- This plug joins a switch's hand lever to its drive tube. It stays on the lever, pulls out of the tube without tools and must not drop out.
- Distances run along the axis from the tube's free end.
- Tube: 25 mm outside, 14.2 mm square inside. The flats run 20 mm in; 23.5 mm in, the bore is about 1.6 mm wider per side. It is free for 38 mm.
- Key: in one inner corner, 5 mm in and 8.2 mm from the axis, at the lower rear when the switch is open. The lever may then enter only forward or upright.
- Lever: hub face 31 mm across, 3 mm out. Its steel core lies 6 to 10 mm out, bare over 19.5 mm diameter, with an 11.1 mm square hole, corners R1.5.
- Load: 180 N, 141 mm from the axis.
- Indoors; touchable metal is earthed through the tube.
- 30,000 a year.

The stub must carry 180 N × 0.141 m = 25 N·m and enter the tube in only two positions.

- **Process:** sintered steel. At 30,000 a year, pressing forms the square, flange and tenon together; only the holes are drilled and tapped. It is hardened, then zinc plated, which keeps the earth path conductive.
- **Plug:** 14 mm square, so 0.1 mm play a side. A 5 mm tapered nose finds the bore.
- **Key:** the two corners away from the lever's arm are cut to 7.8 mm from the axis and pass the key at 8.2 mm. The others reach 9.3 mm and are blocked.
- **Catch:** an M5 cross hole takes a ball plunger 23.5 mm inside the tube, behind the flats and so beyond the torque's path.
- **Flange:** 31 × 3 mm, it stops against the tube's end. A 19 mm boss reaches the steel core, so the screw clamps metal.
- **Tenon:** 11 mm square, with an M6 thread. Torsion is about 25,400 / (0.208 × 11³) = 92 MPa, slightly more with the hole. At 3.6 mm it stays below the 4 mm core, so a washer grips the core.

The model, in build123d:

```python
"""Lever stub. Z = 0 is the inner face of the lever's core, 6 mm out from the tube's end. Z points outward, away from the tube, and Y toward the lever's arm."""

from build123d import *

SQUARE, SQUARE_R = 14, 1.5
KEY_R = 8.2
FLANGE_D, FLANGE_T = 31, 3
LEVER_T = 10
CORE_T = 4
STUB_L, TENON, TENON_L, SCREW_D, SCREW_DEPTH = 39, 11, CORE_T - 0.4, 6, 13
STUB_BOSS, STUB_NOSE, STUB_TAPER = 19, 5, 20
PLUNGER_D = 5
PLUNGER_AT = 29.5


def stub_blank():
    face, rim = (CORE_T - LEVER_T) / 2, FLANGE_D / 2
    back = face - FLANGE_T
    with BuildPart() as stub:
        with BuildSketch(Plane.XY.offset(STUB_NOSE - STUB_L).reverse()):  # tapered nose
            Rectangle(SQUARE - 0.4, SQUARE - 0.4)
        extrude(amount=STUB_NOSE, taper=STUB_TAPER)
        Box(SQUARE, SQUARE, STUB_L - STUB_NOSE, align=(Align.CENTER, Align.CENTER, Align.MAX))
        with BuildSketch():  # two corners are cut to pass the tube's key
            RectangleRounded(SQUARE, SQUARE, SQUARE_R)
            with PolarLocations(KEY_R - 0.4, 2, -135, 180):
                Rectangle(SQUARE, SQUARE, align=(Align.MIN, Align.CENTER), mode=Mode.SUBTRACT)
        extrude(amount=-STUB_L, mode=Mode.INTERSECT)
        with BuildSketch(Plane.XZ):  # the flange, and a boss for the lever's core
            Polygon((0, back), (rim - 1.2, back), (rim - 0.3, back + 0.6), (rim, back + 0.6), (rim, face), (STUB_BOSS / 2, face), (STUB_BOSS / 2, 0), (0, 0), align=None)
        revolve()
        with BuildSketch():
            RectangleRounded(TENON, TENON, SQUARE_R)
        extrude(amount=TENON_L)
    return stub.part


with BuildPart() as stub:
    add(stub_blank())
    with Locations(stub.faces().sort_by(Axis.Z)[-1]):
        CounterBoreHole(2.5, SCREW_D / 2, SCREW_DEPTH, SCREW_DEPTH + 3)
    with Locations(Pos(0, 0, -PLUNGER_AT) * Rot(90, 0, 0)):
        Hole(PLUNGER_D / 2)

result = stub.part
```
